A 5 mm steel screwdriver bit, turning at up to 1,800 rpm and stroking 60 times a minute, needs a guide where it enters an aluminium head. The guide sits in an 8 H7 bore, 10.5 mm long, below a 12 mm recess; taking the recess floor as datum, a sleeve's spigot comes down to 2 mm above it, and a steel part with a 5.3 mm bit hole begins 11.5 mm below it. The bit must not push the guide down out of its bore, and 400 are needed a year.

The bit slides and spins against this part, so it is phosphor bronze, which runs well on steel and spares the aluminium. It is turned from bar, with the seat and bore cut in one chucking to keep them concentric.

The outside is 8.04 mm, a press fit in the 8 H7 bore, and the leading end is tapered to start the press. An 11 mm flange, 1.5 mm thick, stops it on the recess floor. It takes the bit's downward drag and stays 0.5 mm below the sleeve's spigot. The overall length is 12 mm, so the lower end finishes flush with the bore.

The bore is 5.1 mm. Even if pressing closed it by the whole 0.04 mm of interference, the bit would keep 0.06 mm. A cone 1 mm deep opens the mouth to 7.1 mm and leads the bit in.

The part in OpenSCAD (millimetres):

```openscad
// Guide bush. Height 0 is the top of the flange, so the recess floor is at -1.5.

$fn = 96;

bit_d = 5.0;                    // the host's bit
lead_in = 0.3;
bush_seat_d = 8;                // H7
bush_l = 12;
bush_press = 0.04;
bush_play = 0.1;
bush_mouth = 1;
flange_d = 11;
flange_t = 1.5;

seat = (bush_seat_d + bush_press) / 2;
bore = (bit_d + bush_play) / 2;

// Radius and height, from the leading end to the top of the flange.
bush_outside = [
    [seat - lead_in, -bush_l],
    [seat, 2 * lead_in - bush_l],
    [seat, -flange_t],
    [flange_d / 2, -flange_t],
    [flange_d / 2, 0]
];

module bush() {
    rotate_extrude()
        polygon(concat(
            [[bore, -bush_l]],
            bush_outside,
            [[bore + bush_mouth, 0], [bore, -bush_mouth]]
        ));
}

bush();
```
